- Lower end piece and bearing of a roller that winds up a table-tennis net.
- Datum: the lower end of the roller's tube, z upward.
- Tube: 22 outside, 19.2 bore, with three grooves in the bore, 3 wide and 0.6 deep.
- It turns on a nylon journal, 13 across, and rests on a 16 mm shoulder at z -1.2. Fixed parts come up to z -1.7.
- The net's sleeve fits the tube closely, and its lower edge must stand at z 1.5. The tight roll is 32.8 across; a loose one must not slip off the end.
- The housing's chamber is 36.1 across.
- A spring begins at z 4.6 inside the tube.
- Load: 50 N sideways when the net is tugged, otherwise a few newtons. No lubrication.
- Yearly need: 400,000.

Running dry on nylon points to acetal, which slides well on it. The bush is moulded with a straight pull, parted at the flange.

The 13.4 mm bore gives 0.4 mm of play on the journal and is 5.2 mm long. The flange is 34.8 mm across: 1 mm beyond the tight roll all round, to hold a loose wind, and 0.6 mm inside the chamber.

A spigot 4 mm long enters the tube with 0.15 mm of clearance, and its three keys make tube and bush turn together without glue. It ends below the spring.

Round the tube's end the flange rises to a shoulder 24 mm across at z 1.5, on which the net's sleeve stands. A ramp from 28 mm leads the later layers up to that height.

CAD program (FreeCAD, mm):

```python
"""Idler bush."""

import math

import FreeCAD as App
import Part
from FreeCAD import Vector

DRAFT = 0.5
FIT = 0.15
JAW_Z = 14
TUBE_D = 22
TUBE_WALL = 1.4
TUBE_Z = 21
KEYS, KEY_W, KEY_H = 3, 3, 0.6  # grooves in the smooth bore
FLANGE_D = 34.8
FLANGE_T = 1.2
PLUG_L = 4
SHOULDER_D, RAMP_D = 24, 28  # the net's sleeve stands on a shoulder of the lower flange
ARBOR_D = 13
JOURNAL_PLAY = 0.4
NET_TOP = 152.5  # above the table: the ITTF height
NET_H = 144
NET_Z = JAW_Z + NET_TOP - NET_H

Z = Vector(0, 0, 1)


def rounded_rect(length, width, radius, z):
    """Closed wire of a centred rectangle with rounded corners, at height z."""
    x, y = length / 2 - radius, width / 2 - radius
    corners = [(x, y), (-x, y), (-x, -y), (x, -y)]
    arcs = [
        Part.makeCircle(radius, Vector(cx, cy, z), Z, 90 * i, 90 * (i + 1))
        for i, (cx, cy) in enumerate(corners)
    ]
    edges = []
    for arc, following in zip(arcs, arcs[1:] + arcs[:1]):
        start = arc.valueAt(arc.LastParameter)
        end = following.valueAt(following.FirstParameter)
        edges += [arc, Part.makeLine(start, end)]
    return Part.Wire(edges)


def tube_plug(play=0.0):
    """The drafted spigot that fills the roller's inside, with the keys for its grooves."""
    r = TUBE_D / 2 - TUBE_WALL - play
    inset = PLUG_L * math.tan(math.radians(DRAFT))
    length, width = 2 * KEY_H, KEY_W - 2 * play
    foot = rounded_rect(length, width, 0.2, 0)
    tip = rounded_rect(length - 2 * inset, width - 2 * inset, 0.2 - inset, PLUG_L)
    key = Part.makeLoft([foot, tip], True, True).translated(Vector(r, 0, 0))
    keys = [key.rotated(Vector(0, 0, 0), Z, i * 360 / KEYS) for i in range(KEYS)]
    return Part.makeCone(r, r - inset, PLUG_L).multiFuse(keys)


def tube_end():
    """Flange and keyed spigot; the flange's upper face, on which the tube stands, is at z = 0 and the spigot points up."""
    flange = Part.makeCylinder(FLANGE_D / 2, FLANGE_T, Vector(0, 0, -FLANGE_T))
    return flange.fuse(tube_plug(FIT))


# the shoulder sets the net midway between the flanges, and its ramp leads the wind up to it
bore, rise = TUBE_D / 2 + FIT, NET_Z - TUBE_Z
shoulder = Part.makeCone(RAMP_D / 2, SHOULDER_D / 2, rise).cut(Part.makeCylinder(bore, rise))

arbor_hole = Part.makeCylinder(
    (ARBOR_D + JOURNAL_PLAY) / 2, FLANGE_T + PLUG_L + 2, Vector(0, 0, -FLANGE_T - 1)
)
bush = tube_end().fuse(shoulder).cut(arbor_hole).removeSplitter()

result = bush
Part.show(result)
```
